This is the single structural body of a small tracked teaching robot, 20,000 a year, used indoors. Sizes run from the middle of the deck's front edge, on its top face: x sideways, y rearward, z up.

It carries a controller on M4 screws at (±12, 14.5) and (±31, 80.5), a battery below on M3 screws at (0, 7) and (0, 85), and a display on two M4 screws 16 mm apart on its front. A rear beam hangs on M4 screws at (±8, 92.4, -32.5), a front beam at (±8, -20.3, -29.6). The drive axle lies at y 100.4, z -63.5 and the idler axle at y -49.5, z -59.5. Cables must pass from the controller to below.

The tracks have no tensioner: the body must keep 3 to 9 N in each of their four runs. A hand pressing on the front puts 43 N upward on the idler axles. The tracks' inner edges are at x ±58.

The body has to be stiff enough for a hand and soft enough to act as the track spring, so I make it from one folded sheet of 2 mm 5052-H32. It is blanked, pierced and tapped in a progressive die and finished on a press brake. The two M4 holes in the front tabs cannot be tapped that way: they start 1 mm from the bend, where two thicknesses, 4 mm, are usual, and folding would pull their threads oval. So I have them pierced at 2.5 mm, then drilled to 3.3 mm and tapped after folding; the drill has 0.4 mm a side to true what the fold has pulled. Inside bends are 2 mm, one thickness.

The nose hangs from the deck's front fold. Folded square, it sets the axles 155.7 mm apart; the tracks pull them to 150 and lean the nose by 5.5°. I estimate 6 N a run from that.

The front beam hangs on two tabs 10 mm wide. At 8.5 N a run they see 34 × 28 / 13.3 = 71 MPa, and under the hand 43 × 26 / 13.3 = 84 MPa, against a yield near 190.

The sides fold down 31 mm to stiffen the deck. Two windows of 13.5 × 19.5 mm with 3 mm corners let the cables through. Reliefs separate neighbouring bends so that the corners do not tear.

CAD program (CadQuery, mm):

```python
"""Body, drawn as the tracks hold it, its nose leaning by NOSE_RAKE. The bend between deck and riser is made at 90 degrees, not at the angle drawn."""

import math
import cadquery as cq

GRID = 8
M4 = 4
M3 = 3
M4_CLEAR, M3_CLEAR = 4.2, 3.2
SHORT_SPACER = 5
LONG_SPACER = 15
SHEET = 2
BEND_R = 2  # one thickness, the least that 5052 bears
FOLD = SHEET + BEND_R
RELIEF = 2
BODY_HALF, DECK_FRONT, DECK_REAR, SIDE_DEPTH = 45, 1, 102.5, 31
HOOD_DEPTH, HOOD_TOP = 30, 20
NOSE_RAKE = 5.5
RISER_HALF, RISER_SHOULDER, RISER_NOTCH = 34, 4.5, (39, 6)
RISER_TANGENT = BEND_R * math.tan(math.radians(90 - NOSE_RAKE) / 2)
DECK_WINDOW_AT, DECK_WINDOW = (29, 20.5), (13.5, 19.5)
DECK_SLOT, DECK_SLOT_W = [(28.5, 37.5), (21.5, 44.5), (21.5, 86.5), (28.5, 93.5)], 4.8
DECK_SPARE_HOLES, DECK_SPARE_D = [(0, 31.5), (0, 92)], 2
CASE_HOLES = [(s * x, y) for x, y in ((12, 14.5), (31, 80.5)) for s in (1, -1)]
BATTERY_Y, BATTERY_SPAN = 46, 78
BATTERY_HOLES = [(0, BATTERY_Y + s * BATTERY_SPAN / 2) for s in (-1, 1)]
EAR = [(104.5, -5.5), (110, 2), (132, 1.2), (133, -19.6), (112.5, -SIDE_DEPTH)]
EAR_AT, EAR_TILT = (119.3, -11.9), 15
VENT_AT, VENT_PITCH, VENT_SIZE, VENT_TILT = (17, -17.6), 7.6, (14.4, 3.2), -53
SIDE_ROW_Z, SIDE_HOLES, SIDE_SLOT = -19, [(62, M4_CLEAR), (73.5, 10.5)], (41.5, 8.5, 5.5)
SIDE_PAIR_Y, SIDE_PAIR = 52, 17.5
REAR_HALF, REAR_TAB_HALF, REAR_TAB_Z, REAR_TAB_END = 37, 13, -32.5, 87.8  # rear wall and its tab
HOOD_HOLES, HOOD_HOLE_D = [(s * x, y) for x, y in ((37, 7), (37, 23), (8, 22)) for s in (1, -1)], 3.5
NOSE_WINDOW_HALF, NOSE_WINDOW_BACK, NOSE_WINDOW_LOW, NOSE_WINDOW_NICK = 12.5, 16.5, 5, (13.5, 9)
NOSE_STEP, NOSE_PRONG, NOSE_TAB_Z, NOSE_TAB_END = (31, -18), (18, 26.5), -27.5, 12
NOSE_TAB_W, NOSE_TAB_HOLE_Y, FACE_Z = 10, 7, -1.5
NOSE_TAB_EDGES = (GRID - NOSE_TAB_W / 2, GRID + NOSE_TAB_W / 2)
BEAK_Z, BEAK_SIZE = -5.5, (6, 7)
CHEEK_BACK, CHEEK_TOP, CHEEK_BOTTOM, CHEEK_R = 27.5, 17.5, -32, 11
ROSETTE_AT, ROSETTE_D, ROSETTE_HOLE_D = (14.5, -16.4), 8, 3.5
BEAM_H = GRID
BRACKET_DROP = 18
LINK_PITCH = 25
RUN_PITCHES = 6
WHEELBASE = RUN_PITCHES * LINK_PITCH
NOSE_ON_DECK = cq.Location((0, 0, 0), (1, 0, 0), NOSE_RAKE) * cq.Location((0, -HOOD_DEPTH, 0))
FRONT_BEAM = cq.Vector(0, NOSE_TAB_HOLE_Y - GRID, NOSE_TAB_Z - LONG_SPACER - BEAM_H / 2)
IDLER = FRONT_BEAM + cq.Vector(0, -3 * GRID, -GRID)
IDLER_ON_DECK = cq.Vector(*(NOSE_ON_DECK * cq.Location(IDLER)).toTuple()[0])
REAR_BEAM_Z = REAR_TAB_Z - SHORT_SPACER - BEAM_H / 2
MOTOR_Z = REAR_BEAM_Z - BEAM_H / 2 - BRACKET_DROP
DECK_PITCH = math.degrees(math.asin((IDLER_ON_DECK.z - MOTOR_Z) / WHEELBASE))
MOTOR_Y = IDLER_ON_DECK.y + WHEELBASE * math.cos(math.radians(DECK_PITCH))
SIDES = (1, -1)
PAIR = [(s * GRID, 0) for s in SIDES]

# The plane of each flat, on its outer face; those of the nose are in the nose's own upright frame
DECK = cq.Plane.named("XY")
SIDE = cq.Plane.named("YZ", (BODY_HALF, 0, 0))
REAR = cq.Plane((0, DECK_REAR, 0), (-1, 0, 0), (0, 1, 0))
REAR_TAB = cq.Plane((0, 0, REAR_TAB_Z), (-1, 0, 0), (0, 0, -1))
RISER = cq.Plane((0, HOOD_DEPTH, 0), (-1, 0, 0), (0, 1, 0))
HOOD = cq.Plane.named("XY", (0, 0, HOOD_TOP))
FRONT = cq.Plane.named("XZ")
CHEEK = cq.Plane.named("YZ", (BODY_HALF, 0, 0))
NOSE_TAB = cq.Plane((0, 0, NOSE_TAB_Z), (-1, 0, 0), (0, 0, -1))


def both_sides(points):
    """A half outline from the centre line outward and back, closed by its mirror image."""
    return [*points, *((-x, y) for x, y in reversed(points))]


def plate(plane, points, radii=None):
    """A flat of sheet below the plane, with a radius at the corners that radii names by their place."""
    flat = cq.Workplane(plane).polyline(points).close().extrude(-SHEET)
    for corner, radius in (radii or {}).items():
        middle = plane.toWorldCoords((*corner, -SHEET / 2)).toTuple()
        flat = flat.edges(cq.selectors.NearestToPointSelector(middle)).fillet(radius)
    return flat


def mirrored(radii):
    return {(s * x, y): radius for (x, y), radius in radii.items() for s in SIDES}


def bend(plane, start, end, angle):
    """The curved metal beyond the edge start-end of a panel, to its right; a positive angle folds up."""
    a, b = (plane.toWorldCoords((*p, 0)) for p in (start, end))
    edge = b - a
    centre, turn = (BEND_R, -1) if angle > 0 else (-SHEET - BEND_R, 1)
    return (
        cq.Workplane(cq.Plane(a, edge, edge.cross(plane.zDir)))
        .moveTo(edge.Length / 2, -SHEET / 2)
        .rect(edge.Length, SHEET)
        .revolve(abs(angle), (0, centre, 0), (turn, centre, 0))
    )


def deck_panel():
    flat, rear = BODY_HALF - FOLD, DECK_REAR - FOLD
    notch_x, notch_y = RISER_NOTCH
    half = [(RISER_HALF, RISER_TANGENT), (RISER_HALF, notch_y), (notch_x, notch_y), (notch_x, DECK_FRONT), (flat, DECK_FRONT),
            (flat, DECK_REAR - 1), (REAR_HALF + RELIEF, DECK_REAR - 1), (REAR_HALF + RELIEF, rear - 1), (REAR_HALF, rear - 1), (REAR_HALF, rear)]
    windows = (
        cq.Workplane(DECK)
        .pushPoints([(s * DECK_WINDOW_AT[0], DECK_WINDOW_AT[1]) for s in SIDES])
        .rect(*DECK_WINDOW)
        .extrude(-SHEET)
        .edges("|Z")
        .fillet(3)
    )
    deck = plate(DECK, both_sides(half), mirrored({half[1]: 1.5, half[2]: 1.5})).cut(windows)
    for s in SIDES:
        for (x0, y0), (x1, y1) in zip(DECK_SLOT, DECK_SLOT[1:]):
            length = math.hypot(x1 - x0, y1 - y0) + DECK_SLOT_W
            tilt = math.degrees(math.atan2(y1 - y0, s * (x1 - x0)))
            deck = (
                deck.pushPoints([(s * (x0 + x1) / 2, (y0 + y1) / 2)])
                .slot2D(length, DECK_SLOT_W, tilt)
                .cutBlind(-SHEET)
            )
    return (
        deck.pushPoints(DECK_SPARE_HOLES).hole(DECK_SPARE_D)
        .pushPoints(CASE_HOLES).hole(M4)
        .pushPoints(BATTERY_HOLES).hole(M3)
    )


def side_panel():
    corners = [(DECK_FRONT, -FOLD), (DECK_REAR - 1, -FOLD), (DECK_REAR - 1, EAR[0][1]), *EAR, (DECK_FRONT, -SIDE_DEPTH)]
    side = (
        plate(SIDE, corners, {corner: 2 for corner in corners[4:]})
        .pushPoints([(VENT_AT[0] + k * VENT_PITCH, VENT_AT[1]) for k in (-1, 0, 1)])
        .slot2D(*VENT_SIZE, VENT_TILT)
        .cutBlind(-SHEET)
        .pushPoints([(SIDE_SLOT[0], SIDE_ROW_Z)])
        .slot2D(*SIDE_SLOT[1:])
        .cutBlind(-SHEET)
    )
    for y, d in SIDE_HOLES:
        side = side.pushPoints([(y, SIDE_ROW_Z)]).hole(d)
    return (
        side.pushPoints([(SIDE_PAIR_Y, SIDE_ROW_Z + s * SIDE_PAIR / 2) for s in SIDES])
        .hole(M3_CLEAR)
        .transformed(rotate=(0, 0, EAR_TILT), offset=(*EAR_AT, 0))
        .slot2D(2 * GRID + M4_CLEAR, M4_CLEAR)
        .cutBlind(-SHEET)
        .rarray(GRID, 2 * GRID, 3, 2)
        .hole(M3_CLEAR)
    )


def rear_panel():
    root = REAR_TAB_Z + FOLD
    half = [(REAR_HALF, -FOLD), (REAR_HALF, -SIDE_DEPTH), (REAR_TAB_HALF + RELIEF, -SIDE_DEPTH), (REAR_TAB_HALF + RELIEF, root + 1),
            (REAR_TAB_HALF, root + 1), (REAR_TAB_HALF, root)]
    return plate(REAR, both_sides(half), mirrored({half[1]: 4, half[2]: 1}))


def tab_panel(plane, x, half, root, end):
    tips = [(x + half, end), (x - half, end)]
    return plate(plane, [(x - half, root), (x + half, root), *tips], dict.fromkeys(tips, 2))


def riser_panel():
    half = [(RISER_HALF, RISER_TANGENT), (RISER_HALF, RISER_SHOULDER), (BODY_HALF, RISER_SHOULDER), (BODY_HALF, HOOD_TOP - FOLD)]
    return plate(RISER, both_sides(half), mirrored({half[1]: 1, half[2]: 1.5}))


def hood_panel():
    half = [(NOSE_WINDOW_HALF, NOSE_WINDOW_BACK), (NOSE_WINDOW_HALF, FOLD), (BODY_HALF, FOLD), (BODY_HALF, HOOD_DEPTH - FOLD)]
    nicks = [(s * NOSE_WINDOW_NICK[0], NOSE_WINDOW_NICK[1]) for s in SIDES]
    return (
        plate(HOOD, both_sides(half), mirrored({half[0]: 3, half[2]: 2}))
        .pushPoints([*nicks, *HOOD_HOLES])
        .hole(HOOD_HOLE_D)
    )


def front_panel():
    flat, top, root = BODY_HALF - FOLD, HOOD_TOP - FOLD, NOSE_TAB_Z + FOLD
    (inner, outer), foot = NOSE_TAB_EDGES, NOSE_TAB_Z + 1
    half = [(NOSE_WINDOW_HALF, NOSE_WINDOW_LOW), (NOSE_WINDOW_HALF, top), (flat - 1, top), (flat - 1, top - 1), (flat, top - 1), (flat, NOSE_STEP[1]),
            NOSE_STEP, (NOSE_PRONG[1], foot), (NOSE_PRONG[0], foot), (NOSE_PRONG[0], root + 0.5), (outer, root + 0.5), (outer, root),
            (inner, root), (inner, root + 0.5)]
    wide, high = BEAK_SIZE
    beak = [(0, BEAK_Z - high / 2), (wide / 2, BEAK_Z), (0, BEAK_Z + high / 2), (-wide / 2, BEAK_Z)]
    return (
        plate(FRONT, both_sides(half), mirrored({half[0]: 3, NOSE_STEP: 3, half[7]: 2, half[8]: 1, half[9]: 1}))
        .cut(plate(FRONT, beak, dict.fromkeys(beak, 1)))
        .pushPoints([(x, FACE_Z) for x, _ in PAIR])
        .hole(M4)
    )


def cheek_panel():
    root = HOOD_TOP - FOLD - 1  # relief where the two bends meet
    corners = [(FOLD, root), (FOLD + 1, root), (FOLD + 1, CHEEK_TOP), (CHEEK_BACK, CHEEK_TOP), (CHEEK_BACK, CHEEK_BOTTOM), (FOLD, CHEEK_BOTTOM)]
    rosette = [(ROSETTE_AT[0] + GRID * math.cos(k * math.pi / 4), ROSETTE_AT[1] + GRID * math.sin(k * math.pi / 4)) for k in range(8)]
    return (
        plate(CHEEK, corners, {corners[3]: 2.5, corners[4]: CHEEK_R, corners[5]: CHEEK_R - 3})
        .pushPoints([ROSETTE_AT])
        .hole(ROSETTE_D)
        .pushPoints(rosette)
        .hole(ROSETTE_HOLE_D)
    )


def nose():
    """Riser, hood, front, cheeks and front tabs, upright."""
    flat, top, root = BODY_HALF - FOLD, HOOD_TOP - FOLD, NOSE_TAB_Z + FOLD
    inner, outer = NOSE_TAB_EDGES
    # Close to its bend: pierced at 2.5, then drilled to 3.3 and tapped after folding
    tab = (
        tab_panel(NOSE_TAB, -GRID, NOSE_TAB_W / 2, FOLD, NOSE_TAB_END)
        .pushPoints([(-GRID, NOSE_TAB_HOLE_Y)])
        .hole(M4)
    )
    left = (
        cheek_panel()
        .union(bend(FRONT, (flat, NOSE_STEP[1]), (flat, top - 1), -90))
        .union(tab)
        .union(bend(FRONT, (inner, root), (outer, root), -90))
        .union(bend(HOOD, (NOSE_WINDOW_HALF, FOLD), (flat - 1, FOLD), -90))
    )
    return (
        riser_panel()
        .union(bend(RISER, (BODY_HALF, top), (-BODY_HALF, top), -90))
        .union(hood_panel())
        .union(front_panel())
        .union(left)
        .union(left.mirror("YZ"))
    )


flat, rear, rear_root = BODY_HALF - FOLD, DECK_REAR - FOLD, REAR_TAB_Z + FOLD

# M4 in the bare sheet strips at 2.5 kN, three times a hand-tight screw's pull
rear_tab = (
    tab_panel(REAR_TAB, 0, REAR_TAB_HALF, rear, REAR_TAB_END)
    .pushPoints([(x, MOTOR_Y - GRID) for x, _ in PAIR])
    .hole(M4)
)
left_side = side_panel().union(bend(DECK, (flat, DECK_FRONT), (flat, DECK_REAR - 1), -90))

body = (
    deck_panel()
    .union(left_side)
    .union(left_side.mirror("YZ"))
    .union(bend(DECK, (REAR_HALF, rear), (-REAR_HALF, rear), -90))
    .union(rear_panel())
    .union(bend(REAR, (-REAR_TAB_HALF, rear_root), (REAR_TAB_HALF, rear_root), -90))
    .union(rear_tab)
    .union(bend(DECK, (-RISER_HALF, RISER_TANGENT), (RISER_HALF, RISER_TANGENT), 90 - NOSE_RAKE))
    .union(cq.Workplane(obj=nose().val().moved(NOSE_ON_DECK)))
)

result = body
```
